A rocking handle locks a mixer drum's tilt, and a spring keeps it in the lock. We need the seat for the spring's handle end, which must also end the handle's travel. Origin: the pin on which the handle rocks. The handle's hub has a flat face 25 mm from the pin; a 22 mm round spoke runs out from it, centred on the pin's level. The spring stands square to the spoke, 55 mm out. It is 22 mm outside, 17 mm inside, and its end belongs 19 mm above the spoke's centre line. From the other side an 8 mm wide finger reaches into the spring; its tip is 38.9 mm above that line. The handle must stop against it after rocking 9 degrees. The spring pushes with up to 145 N, and a hard pull on the handle puts about 1 kN on the stop. 300 a year.

One flat profile can do both jobs, so I laser cut it from 8 mm S235 plate. Its lower edge lies along the top of the spoke, 11 mm up, and its end meets the hub's face. Welded along both, it has the spoke under it and hardly bends.

The upper edge, at 19 mm, is the spring's seat, and runs out to 70 mm so that it passes under the whole coil. From it stands a finger 8 mm wide. Across its corners it measures 11.3 mm, so it stands freely in the 17 mm spring and keeps it in place.

The finger's height follows from the stop. Its outer corner is 59 mm from the pin; after 9 degrees it has risen to 30 cos 9° + 59 sin 9° = 38.9 mm, where the other finger waits. So the tip is 30 mm up. The stop's 1 kN lands on that corner, 4 mm off the finger's middle, and so bends it too. With a section modulus of 8³ / 6 = 85 mm³ the finger sees up to 1,000 / 64 + 1,000 x 4 / 85 = 63 MPa, and S235 yields at 235.

The part in CadQuery (millimetres):

```python
"""Spring lug."""

import cadquery as cq

SPOKE_D = 22
HANDLE_HUB = (50, 30, 2.5)
HANDLE_FLAT = HANDLE_HUB[0] / 2
ARM_T = 8
SPRING_AT = -55
SPRING_SEAT = 19
FINGER_Z = 30


def upright_plate(t, *corners):
    """Its outline is given in x and z."""
    return cq.Workplane("XZ").polyline(corners).close().extrude(t / 2, both=True)


def spring_seat(seat, tip):
    """A ledge with a finger that stands in the lock spring, from its outer end inward."""
    return [(SPRING_AT + x, z) for x, z in ((-15, seat), (-ARM_T / 2, seat), (-ARM_T / 2, tip), (ARM_T / 2, tip), (ARM_T / 2, seat))]


ledge = spring_seat(SPRING_SEAT, FINGER_Z)

result = upright_plate(ARM_T, (ledge[0][0], SPOKE_D / 2), *ledge, (-HANDLE_FLAT, SPRING_SEAT), (-HANDLE_FLAT, SPOKE_D / 2))
```
